Liquid sucked through a spin coater's vacuum line drops into this jar, which hangs under a manifold behind the machine. The user must see the level and empty it without tools.

Datum: the jar's mouth, on its axis; mm.
- Manifold underside: flat and round, 44 across, with a chamber 34 across round a 10 mm centre boss.
- One M5 thumb screw comes down through the boss and reaches 9 into the jar.
- The seal is an O-ring 37 × 1.5 between the faces.
- The bench is 22.9 below; the machine's rear panel stands 24.5 from the axis.
- It should hold at least 10 ml.
- Inside pressure: down to 80 kPa below atmosphere.
- Resist, acetone, PGMEA and isopropanol stand in it for weeks.

300 are made a year.

Seeing the level through the wall and standing up to acetone together point to natural polypropylene. At 300 a year it is turned from rod, and the ring-shaped well is milled.

The jar is 18 mm deep, which leaves 4.9 mm to the bench. The well is 34 mm across round a 10 mm boss and 14.5 deep, so it holds 829 mm² × 14.5 = 12 ml. The boss takes the screw in an M5 thread 11 mm deep, so no thread or hole opens into the liquid.

The body is 38 mm across, with a 2 mm wall. At 80 kPa the wall sees 0.08 × 18 / 2 = 0.7 MPa. At the mouth it widens to a 44 mm flange, 4 mm thick, to make room for the O-ring's groove, 2 wide and 1.2 deep. The vacuum itself helps press the jar onto the seal.

The model, in OpenSCAD:

```openscad
// Trap jar. The lowest point of the vacuum line, outside the housing; its level shows through the wall. z = 0 is its mouth.

$fn = 96;
eps = 0.01;

TAP_DRILL = 4.2; // M5
CORD = 1.5; // thickness of the O-ring; the next two are its groove's width and depth
GLAND_W = 2;
GLAND_DEEP = 1.2;
MANIFOLD_W = 44;
JAR_D = 38;
JAR_H = 18;
JAR_BORE = 34;
JAR_FLOOR = 3.5;
JAR_RIM = 4;
JAR_BOSS = 10;
JAR_RING = 37;
JAR_THREAD = [5, 11, 13]; // size, depth, drill depth
JAR_OUTSIDE = [
    [JAR_D - 2, -JAR_H],
    [JAR_D, 1 - JAR_H],
    [JAR_D, -JAR_RIM],
    [MANIFOLD_W, -JAR_RIM],
    [MANIFOLD_W, 0]
];

// A half section through corners [diameter, z], revolved about Z.
module turned(corners) {
    rotate_extrude()
        polygon([for (c = corners) [c[0] / 2, c[1]]]);
}

// A blind thread down from z = 0, with its core hole.
module tapped(size, depth, drill_depth) {
    core = TAP_DRILL;
    turned([
        [0, eps],
        [size, eps],
        [size, -depth],
        [core, -depth],
        [core, -drill_depth],
        [0, -drill_depth - core / 2 / tan(59)]
    ]);
}

// What the groove for an O-ring of that bore takes from a face at height z.
module gland(ring, z) {
    inner = ring + CORD - GLAND_W;
    outer = ring + CORD + GLAND_W;
    turned([
        [inner, z + eps],
        [outer, z + eps],
        [outer, z - GLAND_DEEP],
        [inner, z - GLAND_DEEP]
    ]);
}

module jar() {
    difference() {
        turned(concat([[0, -JAR_H]], JAR_OUTSIDE, [[0, 0]]));
        translate([0, 0, JAR_FLOOR - JAR_H])
            linear_extrude(JAR_H - JAR_FLOOR + eps)
                difference() {
                    circle(d = JAR_BORE);
                    circle(d = JAR_BOSS);
                }
        gland(JAR_RING, 0);
        tapped(JAR_THREAD[0], JAR_THREAD[1], JAR_THREAD[2]);
    }
}

jar();
```
